Coupling pin for a tow vehicle, 30 a year, indoors. Heights are from the upper jaw's top face, on the pin's axis.

It slides in two bushes of bore 25, from 0 to -20 and from -55 to -75. Between them it holds a drawbar eye of bore 40 against 770 N, and the eye may arrive slightly off centre. The jaws are welded, so expect the bushes to be a little out of line.

An actuator rod, 20 across, comes down from above, with a 6 mm cross pin 32 long. With the pin down, the rod ends at 97 and the cross pin sits at 107. The rod lifts 60, which must clear the mouth. It may only lift: downward, a spring (19 outside, 90 long when fitted) pushes, and the rod must be able to come down 60 onto a blocked pin.

Two sensors, faces 26 from the axis at heights 17 and 77, must see the pin down and up. A hand must also be able to lift it.

Sliding wear and blows from the eye call for a hard skin on a tough core, so I turn the pin from 42CrMo4, then induction harden and grind the shank. Bending is only 770 x 55 / 4 / 1,444 = 7 MPa.

The shank is solid, 24.5 across and 80 long. Half a millimetre of play absorbs the bushes' misalignment. Its last 10 mm taper to 12, to find an eye that is off centre. Lifted by 60, the tip rises 1 mm into the upper jaw.

Above it, a head 32 across is bored 20.5 for rod and spring. Two opposite slots, 6.5 wide and 66 long, take the cross pin. Down, the pin hangs on it by the slots' upper ends. If the eye blocks the pin, the rod travels on by 60, and only the spring and the pin's own weight press.

A collar 48 across and 8 thick passes both sensors at a 2 mm gap. It is also the grip for a hand.

The part in CadQuery (millimetres):

```python
"""Hitch pin, tip down. z = 0 is the head's underside; with the pin down, it lies 1 above the upper jaw's top face."""

import cadquery as cq

LEAD = 0.5  # chamfer on shaft ends and seats

HITCH_LIFT = 60
BUSH = (25, 32)
PIN_D = BUSH[0] - 0.5
PIN_L = 80
PIN_TIP = (12, 10)
PIN_HEAD, PIN_COLLAR, PIN_BORE, PIN_FLOOR, PIN_SLOT = (32, 118), (48, 12, 20), 20.5, 6, 6.5
SPRING_FITTED = 90
ACTUATOR_ROD = 20
PIN_CROSS = PIN_FLOOR + SPRING_FITTED + ACTUATOR_ROD / 2
CROSS_PIN = (3.6, 6, PIN_HEAD[0])

PIN_OUTLINE = [
    (0, -PIN_L),
    (PIN_TIP[0] / 2, -PIN_L),
    (PIN_D / 2, PIN_TIP[1] - PIN_L),
    (PIN_D / 2, 0),
    (PIN_HEAD[0] / 2 - LEAD, 0),
    (PIN_HEAD[0] / 2, LEAD),
    (PIN_HEAD[0] / 2, PIN_COLLAR[1]),
    (PIN_COLLAR[0] / 2 - LEAD, PIN_COLLAR[1]),
    (PIN_COLLAR[0] / 2, PIN_COLLAR[1] + LEAD),
    (PIN_COLLAR[0] / 2, PIN_COLLAR[2] - LEAD),
    (PIN_COLLAR[0] / 2 - LEAD, PIN_COLLAR[2]),
    (PIN_HEAD[0] / 2, PIN_COLLAR[2]),
    (PIN_HEAD[0] / 2, PIN_HEAD[1] - LEAD),
    (PIN_HEAD[0] / 2 - LEAD, PIN_HEAD[1]),
]
PIN_MOUTH = [(PIN_BORE / 2 + LEAD, PIN_HEAD[1]), (PIN_BORE / 2, PIN_HEAD[1] - LEAD)]
PIN_SLOT_AT, PIN_SLOT_L = (0, 0, PIN_CROSS - HITCH_LIFT / 2), HITCH_LIFT + CROSS_PIN[1]

pin = (
    cq.Workplane("XZ")
    .polyline([*PIN_OUTLINE, *PIN_MOUTH, (PIN_BORE / 2, PIN_FLOOR), (0, PIN_FLOOR)])
    .close()
    .revolve(360, (0, 0), (0, 1))
)
slot = (
    cq.Workplane("YZ", origin=PIN_SLOT_AT)
    .slot2D(PIN_SLOT_L, PIN_SLOT, 90)
    .extrude(PIN_HEAD[0], both=True)
)

result = pin.cut(slot)
```
